Two of these, one at each side, join a cable stripper's base to its top plate, 158 mm higher. Datum: lower end, inner face, mid-depth.

- Base and top plate, 38 mm deep: each has two M6 screws at ±12.5 mm, entering 12.5 mm, and a central 4 × 10 mm dowel standing 4 mm into the plate. All lie 7.5 mm outward.
- Roller shaft, 10 mm, 35 mm up: its 26 × 8 mm ball bearing ends 10.95 mm outward. A circlip starts at 15.5 mm.
- Blade carrier: an 8 mm wide steel key reaches 2.7 mm past the inner face. It enters from above and slides between 64 and 128 mm up.
- Front and rear panels: M6 screws 55 and 114.5 mm up, 7.5 mm outward, entering up to 10.5 mm.

The bearing takes 690 N downward. Both keys share 300 N of cable drag. Dry, dusty workshop; 6,000 a year.

Front and rear need the same holes, so one piece, turned round, serves both sides. It is sawn from 6061-T6 bar and milled; a casting would still need the groove, seat and threads cut.

The section is 15 × 38 mm. Its thickness leaves 4 mm behind the 11 mm deep bearing seat and stops 0.5 mm short of the circlip. The bearing begins 2.95 mm in, just behind the floor of the 2.8 mm deep key groove. The groove can therefore run the full length, open at the top for the carrier, without cutting into the bearing's support. At 690 N the seat sees 690/(26 × 8) = 3.3 MPa. A 21 mm relief in its floor keeps the inner ring from rubbing.

The groove is 8.1 mm wide, 0.05 mm a side over the key. Each dowel is pressed 6 mm deep. The end threads are 15 mm deep, so the screws hold over two diameters in aluminium. Opposite edge holes stop 4 mm apart.

CAD program (build123d, mm):

```python
"""Upright. Both edges are tapped alike, so that one piece serves left and right."""

from math import radians, tan
from build123d import *

TIGHT = 0.01
FRAME_D = 38
FRAME_H = 178
PLATE_T = 10
CORNER_R = 3
UPRIGHT_T, GROOVE_W, GROOVE_DEEP = 15, 8.1, 2.8
UPRIGHT_H = FRAME_H - 2 * PLATE_T
SCREW_Y = 12.5
M6 = 6
M6_CORE = 5
END_TAP, EDGE_TAP, UNDER_TAP = 15, 12.5, 3  # thread depths, and the drilled length under them
DOWEL_D, DOWEL_L, DOWEL_OUT, DOWEL_CORE, UNDER_REAM = 4, 10, 4, 3.8, 1  # one in each end of an upright sets the guideways' spacing
DOWEL_SEAT, DOWEL_SEAT_DEEP = DOWEL_D - TIGHT, DOWEL_L - DOWEL_OUT  # pressed into the upright
WINDOW_SCREW_Z = 124.5
THUMB_Z = 65
SHAFT_Z = 45
BEARING_D = 26
SEAT_DEEP = 11
RELIEF_D = 21
RELIEF_DEEP = 11.5
SHAFT_HOLE = 11
SEAT_D = BEARING_D + TIGHT
HIGH = (Align.CENTER, Align.CENTER, Align.MAX)


def point(d):
    """The length of a 118 degree drill's point."""
    return d / 2 / tan(radians(59))


def turned(*profile):
    """A solid of revolution about Z, from (radius, height) corners."""
    with BuildPart() as part:
        with BuildSketch(Plane.XZ):
            Polygon(*profile, align=None)
        revolve(axis=Axis.Z)
    return part.part


def blind_hole(d, depth, core, under):
    """The room of a tapped or reamed hole, down from z = 0, with the drilled core under it."""
    drilled = depth + under
    return turned((0, 0), (0, -drilled - point(core)), (core / 2, -drilled), (core / 2, -depth), (d / 2, -depth), (d / 2, 0))


def edge_holes():
    """The M6 holes in an upright's edges: each one's mouth, and the way out of it."""
    return [((UPRIGHT_T / 2, way * FRAME_D / 2, z - PLATE_T), (0, way, 0)) for z in (THUMB_Z, WINDOW_SCREW_Z) for way in (-1, 1)]


with BuildPart() as part:
    with BuildSketch() as section:
        Rectangle(UPRIGHT_T, FRAME_D, align=(Align.MIN, Align.CENTER))
        fillet(section.vertices().group_by(Axis.X)[-1], CORNER_R)
        Rectangle(2 * GROOVE_DEEP, GROOVE_W, mode=Mode.SUBTRACT)
    extrude(amount=UPRIGHT_H)
    with Locations(Plane((0, 0, SHAFT_Z - PLATE_T), z_dir=(-1, 0, 0))):
        CounterBoreHole(SHAFT_HOLE / 2, RELIEF_D / 2, RELIEF_DEEP)
        Cylinder(SEAT_D / 2, SEAT_DEEP, align=HIGH, mode=Mode.SUBTRACT)
    with Locations(*[Plane((UPRIGHT_T / 2, 0, z), x_dir=(1, 0, 0), z_dir=(0, 0, way)) for z, way in ((0, -1), (UPRIGHT_H, 1))]):
        add(blind_hole(DOWEL_SEAT, DOWEL_SEAT_DEEP, DOWEL_CORE, UNDER_REAM), mode=Mode.SUBTRACT)
        with Locations((0, -SCREW_Y), (0, SCREW_Y)):
            add(blind_hole(M6, END_TAP, M6_CORE, UNDER_TAP), mode=Mode.SUBTRACT)
    with Locations(*[Plane(mouth, z_dir=way) for mouth, way in edge_holes()]):
        add(blind_hole(M6, EDGE_TAP, M6_CORE, UNDER_TAP), mode=Mode.SUBTRACT)

result = part.part
```
